Design the outer skin of the float for a 235 kg moored buoy, to be filled with foam. It must displace at least 480 L and be no wider than 1.35 m.

A sealed well of 273 mm diameter passes up through its middle. Above, the float bears on a flat steel ring of 236 mm radius; below, on a sponge pad of 240 mm radius. Both have four ears, 80 mm wide, which lie over the diagonal pipes and reach out to 335 mm radius. The faces that bear on it are 590 mm apart. Polyethylene pipes are to be welded in through top and bottom: four of 42.2 mm on the diagonals at 295 mm radius, one of 42.2 mm at 280 mm forward, and one of 60.3 mm at 280 mm aft. If the chain drags the buoy under, the float pushes up on the ring with 6 kN. It lives in sun and salt water, and knocks against boats. Twenty a year.

Twenty hollow bodies of this size suit rotomoulding, and HDPE can be welded to the pipes. The wall is 9 mm. At 1,200 mm across, the body displaces about 530 L.

The mould parts at 320 mm height, where the float is widest. The bore is narrowest there too, 282 mm, and opens by 2 degrees towards each mouth so that both halves draw. This leaves 4.5 mm round the well at the tightest place. The deck is flat out to 341 mm radius, 6 mm beyond the steel ring's ears. Even without them the ring spreads the 6 kN over some 88,000 mm², or 0.07 MPa.

The pipe holes are routed through both skins, 0.3 mm wider than their pipes. Each has a 45 degree groove, 5 mm deep, that the weld fills, which leaves 4 mm of skin below it. Two 25 mm holes in the underside let the foam in and the air out.

The part in CadQuery (millimetres):

```python
"""Float shell."""

from math import cos, radians, sin, tan
import cadquery as cq

FLOAT_R, FLOAT_H, WAIST_Z = 600, 590, 320  # the mould parts at the waist
BAND_R, BAND_H = 593, 350  # the slightly barrelled side
BASE_R, DECK_R, SHOULDER_FILLET, CHINE_FILLET, FACE_FILLET = 390, 365, 25, 60, 120
FLOAT_WALL = 9
BORE_R, FLOAT_DRAFT, MOUTH_FILLET = 141, 2, 16  # radius at the waist, degrees, radius
WELD_GROOVE = 5  # a 45 degree groove round each pipe, which its weld fills
FILL_D = 25
FILL_R = 320
TIE_R = 295
PORT_R = 280
PIPE_PLAY = 0.3
GUARD_D = 42.2
SONDE_TUBE_D = 60.3
PROBE_AT, SONDE_AT = (0, -PORT_R), (0, PORT_R)


def polar(radius, count, start=0):
    """Points evenly spaced on a circle."""
    return [(radius * cos(radians(start + 360 * k / count)), radius * sin(radians(start + 360 * k / count))) for k in range(count)]


TIES = polar(TIE_R, 4, 45)
FLOAT_WAYS = [([*TIES, PROBE_AT], GUARD_D), ([SONDE_AT], SONDE_TUBE_D)]
FILL_HOLES = [(FILL_R, 0), (-FILL_R, 0)]


def float_section(inset=0):
    """Half the float: flat base, lower cone, barrelled band, shoulder, deck and waisted bore."""
    chine, shoulder, draft = WAIST_Z - BAND_H / 2, WAIST_Z + BAND_H / 2, tan(radians(FLOAT_DRAFT))
    section = (
        cq.Sketch()
        .arc((BAND_R, chine), (FLOAT_R, WAIST_Z), (BAND_R, shoulder))
        .segment((DECK_R, FLOAT_H))
        .segment((BORE_R + (FLOAT_H - WAIST_Z) * draft, FLOAT_H))
        .segment((BORE_R, WAIST_Z))
        .segment((BORE_R + WAIST_Z * draft, 0))
        .segment((BASE_R, 0))
        .close()
        .assemble()
        .vertices(cq.selectors.BoxSelector((DECK_R - 1, -1, -1), (BASE_R + 1, FLOAT_H + 1, 1)))
        .fillet(FACE_FILLET)
        .reset()
        .vertices(cq.selectors.NearestToPointSelector((BAND_R, chine, 0)))
        .fillet(CHINE_FILLET)
        .reset()
        .vertices(cq.selectors.NearestToPointSelector((BAND_R, shoulder, 0)))
        .fillet(SHOULDER_FILLET)
        .reset()
        .vertices(cq.selectors.BoxSelector((BORE_R + 1, -1, -1), (PORT_R, FLOAT_H + 1, 1)))
        .fillet(MOUTH_FILLET)
        .reset()
    )
    if inset:
        section = section.wires().offset(-inset, mode="i").reset()
    return section


def float_body(inset=0):
    """The float as a solid, or the room that lies so far inside its skin."""
    return cq.Workplane("XZ").placeSketch(float_section(inset)).revolve(360, (0, 0, 0), (0, 1, 0))


outside, room = float_body(), float_body(FLOAT_WALL)
shell = outside.cut(room)

deck = cq.Workplane("XY", origin=(0, 0, FLOAT_H))
base = cq.Workplane(cq.Plane(origin=(0, 0, 0), xDir=(1, 0, 0), normal=(0, 0, -1)))  # seen from below, y runs the other way

for points, d in FLOAT_WAYS:  # routed through both skins and grooved, for pipes that are welded in
    hole_d = d + PIPE_PLAY
    groove_d = hole_d + 2 * WELD_GROOVE
    shell = shell.copyWorkplane(deck).pushPoints(points).cskHole(hole_d, groove_d, 90, FLOAT_H / 4)
    shell = shell.copyWorkplane(base).pushPoints([(x, -y) for x, y in points]).cskHole(hole_d, groove_d, 90, FLOAT_H / 4)

# one to pour the foam, one to vent
shell = shell.copyWorkplane(base).pushPoints(FILL_HOLES).hole(FILL_D, 2 * FLOAT_WALL)

result = shell
```
